Design the dry housing for a pool cleaner's two motors and board, open at the bottom; 20,000 a year. It works 5 m deep, in runs of two hours.

Datum: pump axis and open rim. The pump motor (64 mm square flange, screws on a 74 mm circle) hangs under the roof, whose inside is at 112.8 mm. Its 8 mm shaft leaves upward; the seal's outer face is at 124. The traction shaft leaves one end, 40 mm up, with its seal's face at 160. That motor hangs on a bracket under the pump's screws. Both seals are 8 × 19 × 7, both pilots 16 mm. An M16 socket sits in the roof, 78 mm toward the other end. Beyond 110 mm there is only the low board, and spare air there tips the machine.

The lid takes twelve 3.5 mm screws at ±45 by ±29, ±87 and ±145, and a 3 mm cord. Foot screws pass at ±28 by ±158; lengths may differ by 1 mm. Filters leave 105 mm of width.

Water is the main load: 0.05 MPa at 5 m. I mould the box in PP-GF30, which is stiff and takes up almost no water. The walls are 3.2 mm. The flat roof spans 68 mm; as a simply supported strip it sees about 17 MPa. Ten ribs at 29 mm pitch stiffen the long walls.

Every hole is a possible leak, so only the two shafts and the socket pass through. The pump's screws end in blind bosses on the roof. One core pin forms each seal's seat and the pilot's bore behind it, which keeps seal and shaft in line.

Beyond 110 mm the roof drops to 48 mm above the rim, since the board needs no more and the air would lift that end. The rim is 99 × 326 mm, with a groove 2.3 mm deep that squeezes the 3 mm cord by 23%. The foot holes are round beside the traction motor and slotted at the far end, so that a difference in length does no harm.

The model, in CadQuery:

```python
"""Motor box. The pump's axis is z, and the open rim lies at z = 62: add 62 to the brief's heights. The traction shaft leaves toward -y."""

import math
import cadquery as cq

NEAR = cq.Location((0, 0, 0), (1, 0, 0), 90)
BOTH = (-1, 1)
DRAFT = 0.6
CORNER = 1.2
PILOT, CLEAR = {2.9: 2.3, 3.5: 2.8, 4.2: 3.3}, {2.9: 3.2, 3.5: 3.9, 4.2: 4.6}  # holes for thread-forming screws
DRIVE_Z = 102
BOX = (74, 300)
BOX_Z = (62, 178)
BOX_T = 3.2
BOX_R = 14
BOX_DRAFT = 0.75
RIM = (99, 326)
RIM_T = 4
STEP_W, STEP_Z = 110, 110  # the box is lower at its light end, where it would float
RING = (77, 303, 15)
RIB_PITCH = 29
RIM_SCREWS = [(a * 45, k * RIB_PITCH) for a in BOTH for k in range(-5, 6, 2)]
BOX_FEET, FOOT_FLOAT = [(a * 28, b * 158) for a in BOTH for b in BOTH], 1.1  # the feet beside the gearmotor locate the box; the far ones lie in slots
SEAL_W = 160
PUMP_PCD = 74
PILOT_D = 16
SEAL_D = 19
SEAL_L = 7
CEILING_Z = BOX_Z[1] - BOX_T
SOCKET_W = 78
PUMP_SEAL_Z = 186


def pin(d, z0, z1, at=(0, 0), draft=DRAFT):
    """A boss or core pin, d across at z0, which narrows toward z1."""
    plane, length = cq.Plane((*at, z0), (1, 0, 0), (0, 0, z1 - z0)), abs(z1 - z0)
    if draft:
        solid = cq.Solid.makeCone(d / 2, d / 2 - length * math.tan(math.radians(draft)), length)
    else:
        solid = cq.Solid.makeCylinder(d / 2, length)
    return solid.moved(plane.location)


def pilot(screw, z0, z1, at):
    """The cored hole for a thread-forming screw, from its mouth at z0."""
    return pin(PILOT[screw] + abs(z1 - z0) * math.tan(math.radians(DRAFT)), z0, z1, at)


def pad(size, radius, z0, z1, at=(0, 0), draft=DRAFT):
    """A pad, rib or pocket with round corners, of that size at z0, which narrows toward z1."""
    wires = []
    for z, less in ((z0, 0), (z1, abs(z1 - z0) * math.tan(math.radians(draft)))):
        wire = cq.Workplane("XY", origin=(*at, z)).rect(size[0] - 2 * less, size[1] - 2 * less).val()
        if radius:
            face = cq.Face.makeFromWires(wire)
            wire = face.fillet2D(radius - less, face.Vertices()).outerWire()
        wires.append(wire)
    return cq.Solid.makeLoft(wires, True)


def lead_in(d, z0, z1, at=(0, 0), angle=30):
    """The chamfer in the mouth, at z0, of a bore of d."""
    return pin(d + 2 * abs(z1 - z0) * math.tan(math.radians(angle)), z0, z1, at, angle)


def square(pcd):
    return [(a * pcd / math.sqrt(8), b * pcd / math.sqrt(8)) for a in BOTH for b in BOTH]


def roots(part, way=1):
    """The sharp inside edges of a part, where its walls, ribs and bosses meet; with way -1, its outside edges."""
    solid = part.solids().val()
    normals, edges = {}, []
    for face in solid.Faces():
        for edge in face.Edges():
            key, middle = hash(edge), edge.positionAt(0.5)
            normal = face.normalAt(middle)
            if key in normals and normals[key].cross(normal).Length > 0.6:
                # just above one face and below the other, there is material only at an inside edge
                beside = middle + (normals[key] - normal) * 0.01
                if solid.isInside(beside) == (way > 0):
                    edges.append(edge)
            normals[key] = normal
    return edges


def box_step(less=0):
    return pad((200, 200), 0, STEP_Z - less, BOX_Z[1] + 1, (0, STEP_W - less + 100), -BOX_DRAFT)


def box_body(less=0):
    """The motor box as one solid, or the room in it; its corners have half a wall's radius inside, and one wall more outside."""
    block = pad((BOX[0] - 2 * less, BOX[1] - 2 * less), BOX_R - less, BOX_Z[1] - less, BOX_Z[0], draft=-BOX_DRAFT)
    body = cq.Workplane(obj=block).cut(cq.Workplane(obj=box_step(less)))
    body = body.newObject(roots(body)).fillet(BOX_T / 2 + less)
    outside = [edge for edge in roots(body, -1) if edge.Center().z > BOX_Z[0] + 1]
    return body.newObject(outside).fillet(1.5 * BOX_T - less)


def seal_bore(top, at=(0, 0)):
    """The seat of a shaft seal and, formed by the same pin, the bore for its motor's pilot."""
    seat = pin(SEAL_D - 0.05, top, top - SEAL_L, at, 0)
    return seat.fuse(lead_in(SEAL_D - 0.05, top, top - 1, at), pin(PILOT_D + 0.1, top, top - 15, at, 0)).clean()


def foot_hole(d, z0, z1, at, draft=0):
    """A hole for a foot of the motor box: round beside the gearmotor, and long at the far end, where the two mouldings' lengths differ."""
    return pin(d, z0, z1, at, draft) if at[1] < 0 else pad((d, d + 2 * FOOT_FLOAT), d / 2 - 0.2, z0, z1, at, draft)


def make_motor_box():
    """Only the two shafts and the socket pass through it: the motors hang from four blind bosses."""
    low, top = BOX_Z
    ribs = [(k + 0.5) * RIB_PITCH for k in range(-5, 5)]

    box = box_body().union(cq.Workplane().add([
        pad(RIM, 10, low, low + RIM_T),
        pin(SEAL_D + 6, top, PUMP_SEAL_Z),
        pin(SEAL_D + 6, BOX[1] / 2 - 1, SEAL_W, (0, DRIVE_Z)).moved(NEAR),
    ]))
    box = box.union(cq.Workplane().add([pin(9.2, top, top + 13, at) for at in square(PUMP_PCD)]))
    box = box.union(cq.Workplane().add([
        pad((RIM[0] - 3.2, BOX_T), 0, low + RIM_T, (top if y < STEP_W else STEP_Z) - 8, (0, y), 0.5) for y in ribs
    ]))  # against 0.5 bar of water; they also guide the filters
    box = box.newObject(roots(box)).fillet(CORNER)

    box = box.union(cq.Workplane().add([pin(7.6, low + RIM_T, low + 13, at) for at in RIM_SCREWS]))
    box = box.newObject(roots(box)).fillet(0.5)

    box = box.cut(box_body(BOX_T))

    groove = (
        cq.Workplane(obj=pad((RING[0] + 3.9, RING[1] + 3.9), RING[2] + 1.95, low, low + 2.3, draft=0))
        .cut(cq.Workplane(obj=pad((RING[0] - 3.9, RING[1] - 3.9), RING[2] - 1.95, low, low + 2.3, draft=0)))
        .edges(">Z")
        .fillet(0.5)
    )
    return box.cut(cq.Workplane().add([
        groove.val(),
        seal_bore(SEAL_W, (0, DRIVE_Z)).moved(NEAR),
        seal_bore(PUMP_SEAL_Z),
        pin(16.3, CEILING_Z, top, (0, SOCKET_W), 0),
        *[pin(PILOT[4.2] + 0.3, CEILING_Z, top + 10.2, at) for at in square(PUMP_PCD)],
        *[pilot(3.5, low, low + 11, at) for at in RIM_SCREWS],
        *[foot_hole(CLEAR[4.2], low, low + RIM_T, at) for at in BOX_FEET],
    ]))


result = make_motor_box()
```
